A low treadmill needs a side member that carries one end of both belt rollers and ties the frame's cross tubes together. Take x rearward from the front roller's axis and z up from the floor.

- Cross tubes: 25 mm square steel, centred at x = 100, 560, 1,020 and 1,155, tops at z = 46. All are welded to this part.
- Front roller: axis at z = 33.8, a 12 mm threaded stub with two flats 10 apart, clamped to this part by a nut. The motor is inside, so the stub must not turn (6 N m peak).
- Rear roller: a round 14 mm axle at the same height, normally at x = 1,090. It moves 8 forward and 20 back to tension the belt, pulled by separate screws with 500 N a side.
- The running board lies on top at z = 46. Stay 8 mm off the floor.

Both rollers must go in after welding. We need 80 a year.

Everything this part does lies in one plane, so it is a flat 4 mm S235 blank, laser cut, with no bends. It is 1,198 mm long and 36 high, from z = 10 to 46.

The cross tubes drop into four notches from above, each 25.3 wide and 25 deep. They set the tubes' spacing for welding, and 11 mm of steel stays below each so that the rail remains one piece.

Both axles come in from above. The motor's flats slide into a slot 10.4 wide, which stops the stub from turning. The idler drops through a 14.5 mm opening 22 mm ahead of its normal place, then moves back along a level slot that ends 20 mm behind it. The steel over that slot keeps the axle down, and the screws alone hold it against the belt. At the front, the slot's edge takes the belt's pull.

The part in CadQuery (millimetres):

```python
"""Roller rail. Both axles drop in from above: the motor's by its flats, the idler's at the front of its take-up slot.
Drawn flat: x = 0 lies 500 behind the front roller's axis, and y is the height above the floor."""

import cadquery as cq

DECK_Z, BOARD_T = 58, 12  # top of the running board
FACING_T = 0.8
WALL_BOTTOM = 10
DECK_TUBE = 25
DECK_TUBES_X = (-400, 60, 520, 655)
BOARD_FRONT = -520
ROLLER_D = 50
ROLLERS_X = (-500, 590)
ROLLER_RAIL_T = 4
AXLE_D = 14
MOTOR_STUB_D = 12
MOTOR_FLATS = 10
BELT_TAKE_UP = 20
IDLER_ENTRY = 22
ROLLER_Z = DECK_Z + FACING_T - ROLLER_D / 2
BEARER_Z = DECK_Z - BOARD_T


front, rear, entry, slot = BOARD_FRONT - 5, DECK_TUBES_X[-1] + 18, ROLLERS_X[1] - IDLER_ENTRY, AXLE_D + 0.5
rail = (
    cq.Workplane("XY")
    .box(rear - front, BEARER_Z - WALL_BOTTOM, ROLLER_RAIL_T, centered=False)
    .translate((front, WALL_BOTTOM, 0))
    .edges("|Z")
    .fillet(2)
    .pushPoints([(x, BEARER_Z) for x in DECK_TUBES_X])
    .rect(DECK_TUBE + 0.3, 2 * DECK_TUBE)
    .cutThruAll()
    .pushPoints([(ROLLERS_X[0], ROLLER_Z - MOTOR_STUB_D / 2 - 0.1)])
    .rect(MOTOR_FLATS + 0.4, ROLLER_D / 2, centered=(True, False))
    .cutThruAll()
    .pushPoints([(entry, ROLLER_Z)])
    .rect(slot, ROLLER_D / 2, centered=(True, False))
    .cutThruAll()
    .pushPoints([(entry + (IDLER_ENTRY + BELT_TAKE_UP) / 2, ROLLER_Z)])
    .slot2D(IDLER_ENTRY + BELT_TAKE_UP + slot, slot)
    .cutThruAll()
)

result = rail
```
